Each arm of a small quadcopter that lands on water carries a motor. This part is the core between the arm's two bonded aluminium faces, each 0.5 mm thick. Positions are (x, y) in mm from the aircraft's centre; the arm runs along x = y.

- Thickness with faces: 5.5 mm, clamped between two plates at the root.
- M3 root screws at (15.25, 15.25), (28, 23) and (11.75, 27).
- Motor at (80.3, 80.3): four M3 screws on a 16 mm circle, in line with x and y. Its 4.7 mm end screw is reached through the arm.
- Float screw at (88.5, 88.5), in a knurled press nut that needs a 4.2 mm hole.
- Three 1.6 mm leads rise through the root near (22, 29).
- Neighbours leave x above 8.4, y above 10, and y below 33 where x is under 15.3.
- Load: 17 N upward at the motor. The propeller below draws its air past the arm.
- Salt water. The maker cuts no carbon fibre.
- 4,000 a year, one shape for both diagonals.

The faces take the bending, so the core only has to hold them apart, carry shear and give the press nut something to bite. Phenolic laminate does that, stands salt water and can be routed. The overall 5.5 mm less two faces leaves 4.5 mm.

The root forks round a three-cornered window for the leads, and its legs run to the root screws. Further out the arm narrows to just under 10 mm, to block little of the propeller's air. It widens again round the motor's screws and the float nut.

Three slots, 14 × 5.2 mm, lighten the slender part. They leave about 2.2 mm of wall on each side at the waist, and the faces close them. A web of about 4.6 mm parts the first slot from the window.

All holes go straight through, so the same part turned over fits the other diagonal. A 7 mm hole in the middle of the motor's pattern gives access to its end screw.

The model, in CadQuery:

```python
"""Arm."""

import math
import cadquery as cq

M3_CLEAR = 3.2
PRESS_NUT_SHANK = 4.2
ARM_T = 5.5
DIAGONAL = 227
REACH = DIAGONAL / 2
MOTOR_PCD = 16  # standard 16 mm M3 motor mount
MOTOR_RELIEF = 7
STACK_PITCH = 30.5  # standard 30.5 mm M3 stack
STACK = STACK_PITCH / 2
EAR = (28, 23)
CAGE_IN, SIDE_T = 9, 5.5
FOOT = (CAGE_IN + SIDE_T / 2, 27)
FLOAT_XY = 88.5
NOSE = 32.5
ARM_ROOT = [(34, 23.5, 30), (24, 11, 1), (8.6, 11, 2), (8.6, NOSE, 1), (17.5, NOSE, 15)]  # in the frame's x and y; the battery's 20 mm strap passes between the roots
ARM_WINDOW = [(37.5, 39.2, 1.3), (15.8, 29.3, 1.6), (18.2, 20.8, 1.6)]
ARM_SIDE = [(60, 5.6, 100), (80, 4.8, 150), (99.5, 5, 14), (107.3, 10.6, 3.8), (113.5, 8, 5), (120.2, 10.4, 3.8), (129.2, 3, 3.5)]  # along the arm, and half its width
ARM_FACE = 0.5
ARM_CELLS, ARM_CELL = (59, 76, 93), (14, 5.2)  # closed between the faces


def outline(corners):
    """A closed wire from corners (x, y, radius)."""
    points = [cq.Vector(c[0], c[1]) for c in corners]
    wire = cq.Workplane("XY")
    for k, point in enumerate(points):
        back = (points[k - 1] - point).normalized()
        on = (points[(k + 1) % len(points)] - point).normalized()
        half, radius = math.acos(back.dot(on)) / 2, corners[k][2]
        leg = radius / math.tan(half)
        start, end = point + back * leg, point + on * leg
        middle = point + (back + on).normalized() * (radius / math.sin(half) - radius)
        wire = wire.lineTo(start.x, start.y) if k else wire.moveTo(start.x, start.y)
        wire = wire.threePointArc((middle.x, middle.y), (end.x, end.y))
    return wire.close()


def on_arm(x, y, *rest):
    """A point of the frame, along and across the arm."""
    return ((x + y) / math.sqrt(2), (y - x) / math.sqrt(2), *rest)


def arm_plan(nut_hole, thickness):
    """Lies along x from the middle of the frame. Turned over, it serves the other diagonal."""
    sides = [*ARM_SIDE, *((u, -v, r) for u, v, r in reversed(ARM_SIDE))]
    window = outline([on_arm(*c) for c in ARM_WINDOW]).extrude(thickness)
    return (
        outline([*(on_arm(*c) for c in ARM_ROOT), *sides])
        .extrude(thickness)
        .cut(window)
        .pushPoints([on_arm(STACK, STACK), on_arm(*EAR), on_arm(*FOOT)])
        .circle(M3_CLEAR / 2)
        .cutBlind(thickness)
        .pushPoints([on_arm(FLOAT_XY, FLOAT_XY)])
        .circle(nut_hole / 2)
        .cutBlind(thickness)
        .pushPoints([(REACH, 0)])
        .circle(MOTOR_RELIEF / 2)
        .cutBlind(thickness)
        .center(REACH, 0)
        .polarArray(MOTOR_PCD / 2, 45, 360, 4)
        .circle(M3_CLEAR / 2)
        .cutBlind(thickness)
    )


core_t = ARM_T - 2 * ARM_FACE
cells = cq.Workplane("XY").pushPoints([(u, 0) for u in ARM_CELLS]).slot2D(*ARM_CELL).extrude(core_t)
arm = arm_plan(PRESS_NUT_SHANK, core_t).cut(cells)

result = arm
```
